- One of two keel members in a drone's belly, 64 mm apart. They hang payload, fuel tank and landing gear from the frames.
- Datum: the front end, on the front face of the first frame. Frames cross at 0 to 6, 158 to 164, 280 to 286, 471 to 477 and 513 to 519 mm, and can be cut to suit.
- From below: M5 landing-gear screws at 149 and 173 mm, and M5 payload studs at 380 and 460 mm.
- From above: an M4 stud at 243 mm. A floor and the tank's pads lie on the flat top.
- Depth free under the top: 14 mm.
- Load at 3 g: 88 N on each payload stud, 109 N of fuel spread from 302 to 530 mm, and 90 N of batteries on the floor, spread from 7 to 213 mm.
- Damp, salt air; 120 a year.

Everything on this member is in line, so a straight bar with holes will do. I saw it from 12 × 10 mm flat bar in 6061-T6, then drill and tap it in a jig. It needs no tooling.

The worst bending lies between the frames at 286 and 471 mm. The payload studs and the fuel give about 6.6 N m near the stud at 380 mm. The M5 hole leaves 7 mm of width there, so the section modulus is 7 × 10²/6 = 117 mm³ and the stress is 56 MPa, about a quarter of yield.

The depth of 10 mm also gives each M5 thread two diameters of length, so there are no nuts to hold inside a closed hull. It leaves 4 mm free beneath.

The bar is 555 mm long and runs 36 mm past the last frame. All five holes go right through, so a jig drills them from one side. Anodising keeps the salt off.

The part in build123d (millimetres):

```python
"""Rail."""

from functools import cache
from build123d import *

RIGHT, LEFT = SIDES = (1, -1)
BATTERY_FRAME = 260
RAIL_Y = 32
RAIL_W = 12
RAIL_H = 10
RAIL_END = 815
PAYLOAD_X = (640, 720)
POST_X = 503
BOW_X = 421
BOW_SCREWS = 12
FAR = 2500


def slab(x=(-FAR, FAR), y=(-FAR, FAR), z=(-FAR, FAR)):
    """A box between limits; a direction that is left out has none."""
    x, y, z = sorted(x), sorted(y), sorted(z)
    return Solid.make_box(x[1] - x[0], y[1] - y[0], z[1] - z[0], Plane((x[0], y[0], z[0])))


GEAR_POINTS = [(BOW_X + k * BOW_SCREWS, s * RAIL_Y) for k in (-1, 1) for s in SIDES]
PAYLOAD_POINTS = [(x, s * RAIL_Y) for x in PAYLOAD_X for s in SIDES]


@cache
def make_rail():
    """The keel: it carries the batteries, the tank, the landing bow and the payload.

    Its front end, the datum, is at x = 260, and its flat top at z = 0.
    """
    with BuildPart() as rail:
        add(slab((BATTERY_FRAME, RAIL_END), (-RAIL_W / 2, RAIL_W / 2), (-RAIL_H, 0)))
        with Locations([(x, 0) for x, y in GEAR_POINTS + PAYLOAD_POINTS if y > 0]):
            Hole(5 / 2)
        with Locations((POST_X, 0)):
            Hole(4 / 2)
    return rail.part


result = make_rail()
```
